- Carries the lower ball joint of a push rod on the side of an aluminium slot profile.
- The profile's face is the datum. Its slot is 8 wide, and a sliding M5 nut sits in it.
- Ball: 11 in diameter, cut to 8 wide, bore 5. Its centre must stand 11.5 from the face.
- The eye round the ball is 6 wide and 18 across, with a mouth of 9.3, and must be free to tilt.
- A sheet-metal guard lies between 3 and 5 from the face. The joint's support passes through an arc slot in it, 11 wide, and travels along that slot as the boat works.
- Force along the rod: 150 N either way, parallel to the face and across the profile's slot.
- Spray, fresh or salt.
- 3 a year are enough.

The guard decides the shape. Only 3 mm are free between it and the profile, and its slot is 11 wide, yet the foot must bridge an 8 mm groove. So I turn a stepped spacer: a 16 mm flange, 2 thick, which passes behind the guard with 1 to spare, and a 9 mm neck, 5.5 long, which runs in the slot with 1 on each side.

Together they are 7.5 long, which puts the ball's centre at 11.5. The neck is wider than the ball's flat, so the ball sits squarely, and narrower than the eye's mouth, so the eye can tilt.

150 N at 11.5 make 1.7 N m. The flange bears out to 7.7 from its middle, so below about 220 N of screw tension it would tip. The same 150 N also push it sideways, and only friction holds it there: at 0.15 that takes 1000 N, which decides. An M5 through the 5.2 bore, tightened to 3 N m, gives 2000 to 3000 N. 316 stainless stands the spray.

CAD program (build123d, mm):

```python
"""Link foot."""

import math
from itertools import accumulate
from build123d import *

X = Vector(1, 0, 0)
LEAD_IN = 0.3
LINK_FOOT = [(16, 2), (9, 5.5)]


def length_of(steps):
    return sum(length for _, length in steps)


def half_outline(points):
    """The face between the z axis and (radius, z) points."""
    corners = [(0, points[0][1]), *points, (0, points[-1][1])]
    corners = [p for k, p in enumerate(corners) if k == 0 or math.dist(p, corners[k - 1]) > 1e-9]
    return Face(Wire.make_polygon([(r, 0, z) for r, z in corners]))


def shaft_line(steps, start=0.0, edge=LEAD_IN):
    """The (radius, z) corners of a shaft from (diameter, length) steps, with each outer edge chamfered."""
    points, z = [], start
    for k, (d, length) in enumerate(steps):
        r = d / 2
        before, after = (steps[i][0] / 2 if 0 <= i < len(steps) else 0 for i in (k - 1, k + 1))
        points += [(r - edge, z), (r, z + edge)] if edge and r - before > edge else [(r, z)]
        z += length
        points += [(r, z - edge), (r - edge, z)] if edge and r - after > edge else [(r, z)]
    return points


def bore_line(steps, start=0.0, mouths=(True, True), edge=LEAD_IN):
    """The corners of a stepped bore, with a lead-in at each open mouth."""
    levels = list(accumulate((length for _, length in steps), initial=start))
    points = [(d / 2, z) for (d, _), a, b in zip(steps, levels, levels[1:]) for z in (a, b)]
    (r0, z0), (r1, z1) = points[0], points[-1]
    first = [(r0 + edge, z0), (r0, z0 + edge)] if mouths[0] else points[:1]
    last = [(r1, z1 - edge), (r1 + edge, z1)] if mouths[1] else points[-1:]
    return first + points[1:-1] + last


def bored(steps, start=0.0, mouths=(True, True)):
    return half_outline(bore_line(steps, start, mouths))


def drills(holes):
    """The solids that these holes take away."""
    tools = []
    for h in holes:
        r, mouth = h["d"] / 2, (h["tap"] or h["d"]) / 2
        points = [(h["sink"] / 2 + 0.5, -0.5), (mouth, h["sink"] / 2 - mouth)] if h["sink"] else [(mouth, -0.5)]
        points += [(mouth, h["tap_depth"]), (r, h["tap_depth"])] if h["tap"] else []
        points += [(r, h["depth"]), (0, h["depth"] + 0.6 * r)]
        face = Face(Wire.make_polygon([(0, 0, -0.5), *((x, 0, z) for x, z in points)]))
        tools.append(Plane(h["at"], x_dir=None if h["along"].X else X, z_dir=h["along"]) * Solid.revolve(face, 360, Axis.Z))
    return tools


def turned(steps, bores=(), holes=(), start=0.0, mouths=(True, True), edge=LEAD_IN):
    """A lathe piece along z from its steps, its bores and its other holes."""
    with BuildPart() as piece:
        revolve(half_outline(shaft_line(steps, start, edge)), Axis.Z)
        if bores:
            revolve(bored(bores, start, mouths), Axis.Z, mode=Mode.SUBTRACT)
        if holes:
            add(drills(holes), mode=Mode.SUBTRACT)
    return piece.part


LINK_FOOT_BORE = 5.2
steps = LINK_FOOT
bore = LINK_FOOT_BORE

result = turned(steps, [(bore, length_of(steps))], mouths=(False, False))
```
